- Main spar tube of a solar flying wing, for the stretch above an outer landing pod.
- Length between the neighbouring tubes' joints: 3,091 mm.
- Ribs and the pod's cuff slide on from the end; their bores are 203.6 mm. The cuff is 320 mm wide, centred 281 mm from the outboard end.
- Inside, a sleeve reaches 225 mm into the inboard end and a splice 430 mm into the outboard end. Both are ground to suit the tube's bore.
- Worst load: 11.6 kN m of bending in a 2 g landing.
- Air down to -70 °C. Every kilogram counts.
- Six a year.

The tube has to bear 11.6 kN m with little mass, and a thin tube fails by buckling before it yields. I take the largest diameter that the ribs and cuff allow: 203.2 mm, with 0.2 mm all round for the glue.

The wall is 1.4 mm. The section modulus is then 44,500 mm³ and the stress 11.6 kN m / 44,500 mm³ = 261 MPa, about half the yield of 7075-T6. I estimate buckling at 19 kN m, to be proved by test. A 1.2 mm wall would buckle near 13.5 kN m, which is too close to the load.

The tube weighs 7.7 kg. It is sawn square to 3,091 mm and has no holes: ribs, cuff, sleeve and splice are all bonded, so nothing weakens the wall where it is bent most.

CAD program (build123d, mm):

```python
"""Heavy spar."""

from build123d import *

BAY = 562  # one rib pitch, one solar strip
LONG_BAYS = 11
SPAR_D = 203.2
HEAVY_WALL = 1.4
PIN_HOLE = 12.03


def bored(places, d, z0, z1, plane=Plane.XY):
    """Round bars from z0 to z1 at places on a plane, to be taken out of a piece."""
    return [Solid.make_cylinder(d / 2, z1 - z0, Plane(plane.from_local_coords((x, y, z0)), z_dir=plane.z_dir)) for x, y in places]


def tube(d, wall, length, holes=(), hole_d=0):
    """A round tube along X with cross holes along Z."""
    with BuildPart() as piece:
        with BuildSketch(Plane.YZ):
            Circle(d / 2)
            Circle(d / 2 - wall, mode=Mode.SUBTRACT)
        extrude(amount=length)
        if holes:
            add(bored([(x, 0) for x in holes], hole_d, -d, d), mode=Mode.SUBTRACT)
    return piece.part


bays = LONG_BAYS / 2
holes = ()
wall = HEAVY_WALL

result = tube(SPAR_D, wall, bays * BAY, holes, PIN_HOLE)
```
